- Job: the seat on a welding positioner's bed that carries the driven column.
- Datum: the plate's centre; x runs along the bed, away from the rails.
- Below: a welded frame of 60 mm wide tubes, x −320 to +315 and y ±325, its top 20 mm under the rails' tops.
- At x = −320 it meets two rails, 660 mm over both. Its top must be level with theirs.
- Above: a 25 mm foot on 3 mm shims, held by M16 × 50 bolts with 3 mm washers. The bolts stand at x = 5 ± 280, y = ±220 and x = 5 ± 220, y = ±280. 12 mm dowels stand at (285, 280) and (−275, −280).
- Loads: 32 kN down, 7.8 kN m about the bed's length, up to 22 kN m tipping along it.
- The welded bed can't be milled; a portable drill can reach it.
- 30 a year.

The rails and the frame set the thickness: 20 mm brings the top level with the rails. Laser-cut mild steel welds to both. At 640 × 660 mm the plate covers the frame and runs the full width of the rails.

The eight bolt holes lie over closed tubes, where no nut can be held, so they are tapped M16 through the plate. Washer, foot and shim use 31 mm of the bolt, which leaves 19 mm in the thread and keeps its tip out of the tube. The worst bolt pulls 22,000 × 0.28 / 0.507 + 7,840 × 0.22 / 0.507 = 15.6 kN, or 99 MPa in an M16.

Welding would pull finished holes out of place, so they are drilled on the welded bed. The two 12 mm dowel holes are reamed through the foot's, once the shims have set the column; they go 13 mm deep and stay blind. The face isn't milled; the shims take up its error.

CAD program (CadQuery, mm):

```python
"""Platform top. The origin is the centre of its underside, and z points up."""

import cadquery as cq


def corners(x, y, centre=(0, 0)):
    return [(centre[0] + i * x, centre[1] + j * y) for i, j in ((1, 1), (-1, 1), (-1, -1), (1, -1))]


GAP = 3000
SHIM_PITCH = 60
RAIL_END = 1525
PLATFORM_L, PLATFORM_W, PLATFORM_T = 640, 660, 20
PLATFORM_X = RAIL_END + PLATFORM_L / 2
HEAD_FACE = 100
HEAD_L = 500
HEAD_X = GAP / 2 + HEAD_FACE + HEAD_L / 2
BOLT_OUT = 280
BOLT_D = 16
PIN_D, PIN_DEPTH, PIN_LEAD_IN = 12, 13, 0.5


def corner_bolts(out):
    return corners(out, out - SHIM_PITCH) + corners(out - SHIM_PITCH, out)


FOOT_BOLTS, FOOT_PINS = corner_bolts(BOLT_OUT), corners(BOLT_OUT, BOLT_OUT)
PLATFORM_HOLES = [(x + HEAD_X - PLATFORM_X, y) for x, y in FOOT_BOLTS]
PLATFORM_PIN_HOLES = [(x + HEAD_X - PLATFORM_X, y, PLATFORM_T) for x, y in FOOT_PINS[::2]]

# Threads stand at their major diameter.
part = (
    cq.Workplane("XY")
    .box(PLATFORM_L, PLATFORM_W, PLATFORM_T, centered=(True, True, False))
    .faces(">Z")
    .workplane(origin=(0, 0, PLATFORM_T))
    .pushPoints(PLATFORM_HOLES)
    .hole(BOLT_D)
)

# Blind reamed hole with its lead-in and drill point, mouth at the origin
pin_hole = (
    cq.Workplane("XZ")
    .polyline([
        (0, 0),
        (PIN_D / 2 + PIN_LEAD_IN, 0),
        (PIN_D / 2, -PIN_LEAD_IN),
        (PIN_D / 2, -PIN_DEPTH),
        (0, -PIN_DEPTH - 0.3 * PIN_D),
    ])
    .close()
    .revolve(360, (0, 0, 0), (0, 1, 0))
)
for mouth in PLATFORM_PIN_HOLES:
    part = part.cut(pin_hole.translate(mouth))

result = part
```
